A 12-tooth magneto core is a 13 mm stack of thin sheets between two end plates. This is the plate on the engine side. It clamps the sheets and backs the insulating flange that keeps the windings from sliding off the teeth.

Datum: bore centre, one tooth at 0°, seen from outside.
- Spigot 43 mm; ring of the sheets 68 mm; teeth 5 mm wide, every 30°.
- M6 bolts at radius 27, at 55°, 180° and 305°, on 12 mm bosses.
- Dowel holes 4.8 mm at radius 28, ±127°.
- Rivets 2.5 mm at radius 27, at 30°, 90°, 150°, 210° and 270°, flush outside; the one at 150° runs on through a 1 mm clip and is flush with that.
- A clip's 2 mm peg, 0.6 mm long, at radius 26.5, 138.7°.
- Insulation over each tooth end is a half-round of radius 3.3, centred on the stack's face; at least 0.8 mm must cover the steel there.
- Its flange lies between radii 49.75 and 52.45 and stands 8 mm from the stack.
- 180 °C, oil mist.
- 20,000 a year.

The plate has to clamp a ring and also stand up behind twelve flanges, so one bent sheet does both: DC01 steel, 1 mm, from a progressive die with a bending station.

Each arm ends in a tip bent up 90° at 1 mm inside radius. The tip lies between radii 50.6 and 51.6 and rises 7 mm, which leaves 0.85 mm of insulation, less the moulding's draft, on either face and 1 mm above it. Its top corners are rounded 0.5 mm.

The arms are 4.4 mm wide, narrower than the 5 mm teeth. Their outer corners then lie 2.4 mm from the half-round's centre and keep almost 0.9 mm of cover; at 5 mm wide they would keep only 0.6.

Rivet holes are 2.6 mm, with 90° countersinks 3.8 mm across. These are 0.6 mm deep, so 0.4 mm of straight hole remains. The peg's hole is 2.2 mm. Roots are rounded 0.8 mm.

CAD program (CadQuery, mm):

```python
"""Rear plate."""

import math
import cadquery as cq

TEETH = 12
RING_D = 68
BORE_D = 43
ROOT_FILLET = 0.8
PLATE_T = 1
BOLT_D, BOLT_R, BOLT_ANGLES = 6.4, 27, (55, 180, -55)  # for M6 bolts; uneven, so that the stator fits one way only
DOWEL_D, DOWEL_R, DOWEL_ANGLES = 4.8, 28, (127, -127)
RIVET_HOLE = 2.6
SINK_D = 3.8
RIVET_ANGLES, CLIP_ANGLE = (-30, -90, 150, 90), -150  # on the bolt circle, as seen from the front; their signs are turned for this plate
TAB_W, TAB_X, TAB_H, TAB_R = 4.4, 51.6, 7, 1  # the end plates' bent tips
BEND_X = TAB_X - PLATE_T - TAB_R
PEG_AT = (-1, -5.2)
PEG_HOLE = 2.2


def polar(r, angle):
    return r * math.cos(math.radians(angle)), r * math.sin(math.radians(angle))


def core_holes():
    """The bore and the holes for bolts, dowels and peg, seen from the rear; the rivets' are cut with their countersinks."""
    peg = cq.Location((0, 0, 0), (0, 0, 1), -CLIP_ANGLE) * cq.Location((BOLT_R + PEG_AT[0], PEG_AT[1], 0))
    return (
        cq.Workplane("XY")
        .circle(BORE_D / 2).extrude(PLATE_T)
        .pushPoints([polar(BOLT_R, a) for a in BOLT_ANGLES]).circle(BOLT_D / 2).extrude(PLATE_T)
        .pushPoints([polar(DOWEL_R, a) for a in DOWEL_ANGLES]).circle(DOWEL_D / 2).extrude(PLATE_T)
        .pushPoints([peg.toTuple()[0]]).circle(PEG_HOLE / 2).extrude(PLATE_T)
    )


def make_tooth():
    bend = TAB_R + PLATE_T
    return (
        cq.Workplane("XZ")
        .moveTo(BOLT_R, 0)
        .lineTo(BEND_X, 0)
        .tangentArcPoint((bend, bend))
        .lineTo(TAB_X, TAB_H)
        .lineTo(TAB_X - PLATE_T, TAB_H)
        .lineTo(TAB_X - PLATE_T, bend)
        .tangentArcPoint((-TAB_R, -TAB_R))
        .lineTo(BOLT_R, PLATE_T)
        .close()
        .extrude(TAB_W / 2, both=True)
        .edges("|X and >Z")
        .fillet(PLATE_T / 2)
    )


def make_end_plate():
    plate = cq.Workplane("XY").circle(RING_D / 2).extrude(PLATE_T)
    tooth = make_tooth()
    for i in range(TEETH):
        plate = plate.union(tooth.rotate((0, 0, 0), (0, 0, 1), i * 360 / TEETH))

    r = RING_D / 2
    roots = cq.selectors.BoxSelector((-r, -r, 0), (r, r, PLATE_T))
    plate = plate.edges("|Z").edges(roots).fillet(ROOT_FILLET)

    return (
        plate.cut(core_holes())
        .copyWorkplane(cq.Workplane("XY", origin=(0, 0, PLATE_T)))
        .pushPoints([polar(BOLT_R, -a) for a in (*RIVET_ANGLES, CLIP_ANGLE)])
        .cskHole(RIVET_HOLE, SINK_D, 90)
    )


result = make_end_plate()
```
